Between the shoulder and elbow of a robot arm, this piece joins two end flanges whose facing shoulders are 275 mm apart and 90 mm in diameter. Each flange has a plug 79.7 mm across and 30 mm long, to be bonded with a 0.15 mm glue gap, and two opposed 3 mm grooved pins, 10 mm from the shoulder, which keep both joint axes parallel. Leads run through the middle; the piece takes up to 150 Nm in bending or torsion, and with 5 kg hanging 980 mm from the shoulder axis (905 mm from the piece's near end) its own bending may lower the load by no more than 0.2 mm. Yearly need: 2,500.

The plugs and the glue gap call for an 80 mm bore, so the wall is the main choice. Strength hardly matters: with 3 mm of wall, 150 Nm gives 150,000 × 43 / 674,500 = 10 MPa.

Sag decides. A 3 mm wall lowers the load by 0.17 mm, while 2 mm would give 0.27 and miss the limit. The outside is then 86 mm, inside the flanges' shoulders.

That is an extruded tube in 6063-T6, faced to 275 mm and anodised. As extruded, a bore this wide can be half a millimetre out, more than the plugs' whole 0.3 mm of play, so the tube is ordered with a 79 mm bore and bored to 80 mm for 32 mm at each end. The model shows 80 mm throughout; the thicker middle only stiffens the tube. The bore has 0.4 mm chamfers so that the plugs enter without scraping off the glue. Both pairs of 3 mm pin holes are drilled in one jig, because any twist between them would tilt the elbow's axis against the shoulder's.

The model, in FreeCAD:

```python
"""Upper tube."""

import math
import FreeCAD as App
import Part
from FreeCAD import Vector

UPPER_ARM = 425
LEAD = 0.4  # lead-in chamfer
LARGE_LIP = 69
UPPER_R = 43
UPPER_WALL = 3
BRIM_T = 4
UPPER_LONG = UPPER_ARM - 2 * (LARGE_LIP + BRIM_T + 2)
UPPER_PINS = [(10, 0), (10, 180)]  # they keep the shoulder's and the elbow's axes parallel


def polar(r, angle, z):
    return Vector(r * math.cos(math.radians(angle)), r * math.sin(math.radians(angle)), z)


def tube_section(outer, wall, long):
    inner = outer - wall
    points = [
        Vector(inner, 0, LEAD),
        Vector(inner + LEAD, 0, 0),
        Vector(outer - 0.3, 0, 0),
        Vector(outer, 0, 0.3),
        Vector(outer, 0, long - 0.3),
        Vector(outer - 0.3, 0, long),
        Vector(inner + LEAD, 0, long),
        Vector(inner, 0, long - LEAD),
    ]
    return Part.Face(Part.makePolygon(points + points[:1]))


def upper_tube_holes():
    return pin_holes(pin_mouths(0, 1, UPPER_R, UPPER_PINS) + pin_mouths(UPPER_LONG, -1, UPPER_R, UPPER_PINS))


def pin_mouths(end, way, r, pins):
    """Mouths of the grooved pins at one end of a tube, whose axis is z."""
    return [(polar(r, angle, end + way * along), polar(1, angle, 0)) for along, angle in pins]


def pin_holes(mouths, d=3, depth=8):
    # 1 mm longer, to cut clear of the tube's outside
    return [Part.makeCylinder(d / 2, depth + 1, mouth - outward * depth, outward) for mouth, outward in mouths]


tube = tube_section(UPPER_R, UPPER_WALL, UPPER_LONG).revolve(Vector(0, 0, 0), Vector(0, 0, 1), 360)
for hole in upper_tube_holes():
    tube = tube.cut(hole)

result = tube
Part.show(result)
```
